One M10 screw per clamp holds the lamp's yoke; 20,000 are needed a year. The rigger has one spanner, for the nut.

Measure from the inner face of the bracket's web, where the head seats:
- the web is 3.04 mm thick, with a 10.4 mm square hole, corners 1 mm;
- outside it come a yoke of up to 8 mm with a round hole of 10.5 to 13 mm, a 1.25 mm washer, a split washer 2.6 mm thick when flat, and an 8.4 mm nut;
- inside, a hinge bolt crosses with its near side 8.5 mm from the seat, and is fitted after the screw;
- when the bracket folds, the head needs to stay within 10 mm of the screw's axis.

The lamp pulls with 785 N. The screw must not turn, or slip out of its hole when the nut is off. Black, sometimes wet.

With only one spanner, the screw has to hold itself, so a 10 mm square neck sits in the web's square hole. It is 2.9 mm long and ends inside the web: its corners measure 13.3 mm across and would foul the yoke's hole. Standard coach bolts have longer necks, so this is a special.

The stack of web, yoke, washers and nut comes to 23.3 mm, so 25 mm under the head leaves 1.7 mm showing. The thread starts one pitch below the neck, close enough to clamp a thin yoke.

The domed head is 17.5 mm across, inside the folding limit, and 6.5 mm high. That leaves 2 mm to the hinge bolt, so the screw can drop back only 2 mm and its neck stays keyed.

It is cold headed from 23MnB4 in two blows, thread rolled, hardened to class 8.8 and blackened. The lamp puts only about 14 MPa in the thread; the strength is for the nut's tightening.

The part in FreeCAD (millimetres):

```python
"""Fixture screw. A domed head over a square neck; the thread is rolled up to one pitch from the neck."""

import math

import FreeCAD as App
import Part
from FreeCAD import Vector

FIXTURE_SCREW, M10_PITCH = (10, 25, 17.5, 6.5), 1.5  # M10 for the hole in a lamp's yoke
DOME_RIM, SCREW_LEAD = 0.8, 0.6
NECK = 10
NECK_LENGTH = 2.9
NECK_R = 1

thread, length, head, height = FIXTURE_SCREW
blank, start = (thread - 0.65 * M10_PITCH) / 2, -NECK_LENGTH - M10_PITCH

# The dome is a sphere centred on the screw's axis
rise = height - DOME_RIM
dome_r = ((head / 2) ** 2 + rise**2) / (2 * rise)
half_angle = math.asin(head / 2 / dome_r) / 2
dome_mid = Vector(dome_r * math.sin(half_angle), 0, height - dome_r * (1 - math.cos(half_angle)))

points = [
    Vector(x, 0, z)
    for x, z in [
        (0, height), (0, -length), (blank - SCREW_LEAD, -length), (thread / 2, M10_PITCH - length),
        (thread / 2, start), (blank, start), (blank, 0), (head / 2, 0), (head / 2, DOME_RIM),
    ]
]
dome = Part.Arc(points[-1], dome_mid, points[0]).toShape()
profile = Part.Wire(Part.makePolygon(points).Edges + [dome])
screw = Part.Face(profile).revolve(Vector(0, 0, 0), Vector(0, 0, 1), 360)

neck = Part.makeBox(NECK, NECK, NECK_LENGTH, Vector(-NECK / 2, -NECK / 2, -NECK_LENGTH))
neck = neck.makeFillet(NECK_R, [e for e in neck.Edges if e.BoundBox.ZLength > NECK_LENGTH / 2])

result = screw.fuse(neck).removeSplitter()
Part.show(result)
```
